Welding wire leaves a spool and enters its conduit through a plastic M12 bulkhead coupling. We need a support for that coupling, 400 a year.

It mounts on a vertical steel plate with two M8 threads, level with each other and 105 mm apart. Seen from the front, take the right thread, on the plate's front face, as datum. The coupling's axis is vertical, 98 mm to the right and 61 mm in front of the face, and it seats 40 mm above the thread. The plate ends 25.5 mm right of the datum and 18.5 mm above it. The spool turns in front of the plate, and its top is 74 mm below the datum. It is changed by hand, and the coupling's seat is at face height, 1.53 m above the floor.

The conduit swings with the robot and pulls with up to 50 N in any direction. The shop air carries spatter and damp.

The coupling needs a level seat beyond the corner of a vertical plate, so an angle with one bend does the job. It is laser cut from 3 mm S355 and zinc plated against damp.

The shelf is 84 mm deep, which puts the 12.5 mm hole 61 mm out with nearly 17 mm of steel in front of it. The foot is 56 mm high. It takes both M8 screws in 9 mm holes and ends 16 mm below them, 58 mm above the spool. The angle is 258 mm long and runs 30 mm past the coupling's axis. Left square, the shelf's two free corners would be points of 3 mm steel at the face of whoever changes the spool, so these and the foot's two are rounded to 10 mm.

Beyond the plate the angle is an open section, so twist is the case to check. A 50 N pull at 61 mm gives 3.05 N m. With a torsion constant of about 137 × 3³/3 = 1,230 mm⁴, the 98 mm to the nearest screw twist by 0.003 rad. That moves the coupling by about 0.2 mm, which the conduit won't notice.

The part in FreeCAD (millimetres):

```python
"""Conduit arm.

The origin is at mid-length, on the shelf's top and the foot's back: x away from the plate, y to the right seen from the front, z up.
The datum thread is at (0, 1, -40). The places in the constants are on the robot's own axes.
"""

import math

import FreeCAD as App
import Part
from FreeCAD import Vector

CLEAR = {3: 3.4, 4: 4.5, 5: 5.5, 6: 6.6, 8: 9, 10: 11, 12: 13.5, 16: 17.5}

FITTING_THREAD = 12
REEL_PAD_Y = 229
HOLDER_T = 8
CONDUIT_ARM_X, CONDUIT_ARM_L = -79, 258
CONDUIT_ARM_Z, CONDUIT_ARM_H, CONDUIT_ARM_W, CONDUIT_ARM_T, CONDUIT_X, CONDUIT_Y = 732, 56, 84, 3, -178, 298
CONDUIT_ARM_SCREWS = [(x, 692) for x in (-80, 25)]
CONDUIT_ARM_R = 10  # of the free corners, which are at face height

CONDUIT_ARM = App.Placement(Vector(CONDUIT_ARM_X, REEL_PAD_Y + HOLDER_T, CONDUIT_ARM_Z), App.Rotation(Vector(0, 0, 1), 90))
CONDUIT_PORT = Vector(CONDUIT_X, CONDUIT_Y, CONDUIT_ARM_Z)
CONDUIT_ARM_HOLES = [Vector(x, REEL_PAD_Y + HOLDER_T, z) for x, z in CONDUIT_ARM_SCREWS]


def drilled(d, depth, place, direction):
    """A drill through a sheet from place, 1 mm clear of it at both ends."""
    return Part.makeCylinder(d / 2, depth + 2, place - direction, direction)


def angle_section(shelf, foot, thickness, radius):
    """A shelf along x with its top on z = 0, and a foot bent down from it at x = 0."""
    bend = radius + thickness  # the bend's centre is at (bend, -bend)

    def bend_arc(r):
        middle = r * math.sqrt(0.5)
        return Part.Arc(
            Vector(bend - r, 0, -bend),
            Vector(bend - middle, 0, -bend + middle),
            Vector(bend, 0, -bend + r),
        ).toShape()

    outline = Part.makePolygon([
        Vector(bend, 0, 0),
        Vector(shelf, 0, 0),
        Vector(shelf, 0, -thickness),
        Vector(bend, 0, -thickness),
    ])
    foot_outline = Part.makePolygon([
        Vector(thickness, 0, -bend),
        Vector(thickness, 0, -foot),
        Vector(0, 0, -foot),
        Vector(0, 0, -bend),
    ])
    edges = outline.Edges + [bend_arc(radius)] + foot_outline.Edges + [bend_arc(bend)]
    return Part.Face(Part.Wire(edges))


section = angle_section(CONDUIT_ARM_W, CONDUIT_ARM_H, CONDUIT_ARM_T, CONDUIT_ARM_T)
section.translate(Vector(0, -CONDUIT_ARM_L / 2, 0))
arm = section.extrude(Vector(0, CONDUIT_ARM_L, 0))

to_arm = CONDUIT_ARM.inverse()
for hole in CONDUIT_ARM_HOLES:
    arm = arm.cut(drilled(CLEAR[8], CONDUIT_ARM_T, to_arm.multVec(hole), Vector(1, 0, 0)))
arm = arm.cut(drilled(FITTING_THREAD + 0.5, CONDUIT_ARM_T, to_arm.multVec(CONDUIT_PORT), Vector(0, 0, -1)))

# the shelf's two free corners, then the foot's
ends = [e for e in arm.Edges if abs(abs(e.CenterOfMass.y) - CONDUIT_ARM_L / 2) < 0.01]
corners = [e for e in ends if abs(e.CenterOfMass.x - CONDUIT_ARM_W) < 0.01]
corners += [e for e in ends if abs(e.CenterOfMass.z + CONDUIT_ARM_H) < 0.01]
arm = arm.makeFillet(CONDUIT_ARM_R, corners)

result = arm
Part.show(result)
```
